- Covers two plugged leads on the back of a humanoid's ankle drive, under a swinging metal cheek.
- Datum: the drive's axis at mid-thickness; x across, y toward its tail, z out of its back, in mm.
- Drive: pivot boss Ø12, face at z 19.6, M3 thread in its centre. M2 threads at x ±8, y 36 in a face at z 16. The middle of its back, x ±10.2, is raised to z 19 up to y 32.5, but for a slot at the plugs.
- Plugs at x ±5.3, y 16.5, tops at z 16.5. Their Ø1.3 wires bend flat at a radius of 4 or more.
- Frames and screw heads on both flanks reach z 19.2.
- The cheek turns through 120° about the axis, inner face at z 23, on a Ø7.7 bush that must rest at z 22.6.
- The leads leave at the robot's rear edge, which is +x on one leg and −x on the other. One part must suit both.
- Dry rooms. 1,000 a year.

The height is what decides this part. Wires folded at 4 mm radius reach z 21.15 and the cheek runs at 23. I put the roof's underside at 21.3 and make it 1 mm thick, which leaves 0.7 mm under the cheek. If the cheek is pushed inward, it stops at the hub after 0.4 mm. The roof's edge is rounded so that the cheek rides on instead of catching. Acetal slides dry and moulds well at 1 mm.

The hub is part of the guard. It sits on the pivot's boss, carries the bush, and shares its M3 screw. Two feet reach down to the M2 threads, and their screw heads lie sunk in wells, below the roof. Under the roof the hub's side is formed by the core, which draws out downward, so it tapers from Ø14 in the roof to Ø13.8 at the lip. A hub that narrows all the way up would be about 0.05 mm a side wider at the lip than at the roof, and drag on the core.

The rim ends at z 19.6, just above the frames' screw heads. Two gates 8 mm wide open on each side. Only the rear pair is used, but with both sides open the same moulding fits either leg.

CAD program (CadQuery, mm):

```python
"""Lead guard. Roofs both plugs of the ankle pitch servo and holds their leads down; the hub's screw and two more in the servo's tail fix it."""

import cadquery as cq

T = 1.5
M3_CLEAR = 3.2
FLANGE = 16
END_X, END_Y = 8, 36  # M2 nuts across the tail
BOSS_D = 12
BOSS_FACE = 19.6
PLUG_H = 8
PLUG_FLOOR = 8.5
WIRE_D, WIRE_R = 1.3, 4  # a bus lead's wires, and their tightest bend
LEAD_ROOM = 3  # the shin's free cheek stands so much further out, and passes 0.7 over the guard on the ankle's leads
TIE_Z = 13
HUB_D, HUB_LIP, HUB_FACE = 14, 0.5, BOSS_FACE + LEAD_ROOM  # the hub sits on the pivot's boss, carries the bush and is the cheek's inward stop
FOLD = PLUG_FLOOR + PLUG_H + WIRE_R  # the middle of a wire that is folded flat out of its plug
GUARD_T, GUARD_ROOF = 1, FOLD + WIRE_D / 2 + 0.15  # its wall, and the underside of its roof
GUARD_HALF, GUARD_NOSE, GUARD_TAIL = 20.5, 9.5, 41.5
GUARD_GATES, GATE_W = [(GUARD_HALF, TIE_Z, 0), (14, -1, -40)], 8  # where the two leads leave it, past the shin's sweep: x, y, way
GUARD_SCREWS = [(-END_X, END_Y), (END_X, END_Y)]


def symmetric(*corners):
    """The right half of an outline, and its mirror image."""
    return [*corners, *[(-x, y) for x, y in reversed(corners)]]


def make_knee_spacer():
    """A hub, cored from below, with a lip that centres it on the pivot's boss."""
    r, seat, lip, core = HUB_D / 2, BOSS_D / 2 + 0.1, BOSS_FACE - HUB_LIP, HUB_FACE - 1.4
    profile = (
        cq.Sketch()
        .polygon([
            (M3_CLEAR / 2, BOSS_FACE), (3.4, BOSS_FACE), (3.5, core), (4.9, core), (5, BOSS_FACE), (seat, BOSS_FACE), (seat + 0.1, lip),
            (r - 0.1, lip), (r, GUARD_ROOF + GUARD_T / 2),  # widest within the guard's roof, so that both halves of the mould draw off
            (r - 0.1, HUB_FACE), (M3_CLEAR / 2, HUB_FACE), (M3_CLEAR / 2, BOSS_FACE),
        ])
        .vertices(cq.selectors.BoxSelector((3, core - 0.1, -1), (5.2, core + 0.1, 1)))
        .fillet(0.4)
        .reset()
        .vertices(cq.selectors.NearestToPointSelector((r - 0.1, HUB_FACE, 0)))
        .fillet(0.3)
        .reset()
    )
    return cq.Workplane("XZ").placeSketch(profile).revolve(360, (0, 0, 0), (0, 1, 0))


def guard_body(inset):
    """The lead guard's outside, or with inset the room under its roof; the rounded edge lets the cheek ride on."""
    top = GUARD_ROOF + GUARD_T - inset
    corner_r = 4
    return (
        cq.Workplane("XY", origin=(0, 0, BOSS_FACE))
        .polyline(symmetric((7, -GUARD_NOSE), (GUARD_HALF, 6.5), (GUARD_HALF, 27), (12, GUARD_TAIL)))
        .close()
        .offset2D(-corner_r)
        .offset2D(corner_r - inset)  # in and out again rounds the corners
        .extrude(top - BOSS_FACE, taper=3)
        .faces(">Z")
        .edges()
        .fillet(1.5 - inset)
    )


guard = guard_body(0).cut(guard_body(GUARD_T))

for s in (-1, 1):  # gates on both sides, so that it fits either leg
    for x, y, turn in GUARD_GATES:
        gate = (
            cq.Workplane("XY", origin=(s * x, y, BOSS_FACE))
            .transformed(rotate=(0, 0, s * turn))
            .rect(5 * GUARD_T, GATE_W)
            .extrude(GUARD_ROOF - BOSS_FACE, taper=3)
        )
        guard = guard.cut(gate)

guard = guard.cut(cq.Workplane("XY", origin=(0, 0, GUARD_ROOF)).circle(HUB_D / 2 - 1).extrude(GUARD_T))
guard = guard.union(make_knee_spacer())

for x, y in GUARD_SCREWS:  # feet, in which the screws' heads lie sunk
    foot = cq.Solid.makeCone(3.1, 3.3, GUARD_ROOF - FLANGE, cq.Vector(x, y, FLANGE))
    guard = guard.union(cq.Workplane(obj=foot))
guard = guard.cut(cq.Workplane("XY", origin=(0, 0, FLANGE)).pushPoints(GUARD_SCREWS).circle(1.2).extrude(T))

# the roots of the hub and the feet under the roof
roof = guard.faces("|Z").filter(lambda f: abs(f.Center().z - GUARD_ROOF) < 1e-3)
roots = [root for face in roof.vals() for wire in face.innerWires() for root in wire.Edges()]
guard = guard.newObject(roots).fillet(0.3)

for x, y in GUARD_SCREWS:
    head = cq.Solid.makeCone(2.2, 2.35, GUARD_ROOF + GUARD_T - FLANGE - T, cq.Vector(x, y, FLANGE + T))
    guard = guard.cut(cq.Workplane(obj=head))

result = guard
```
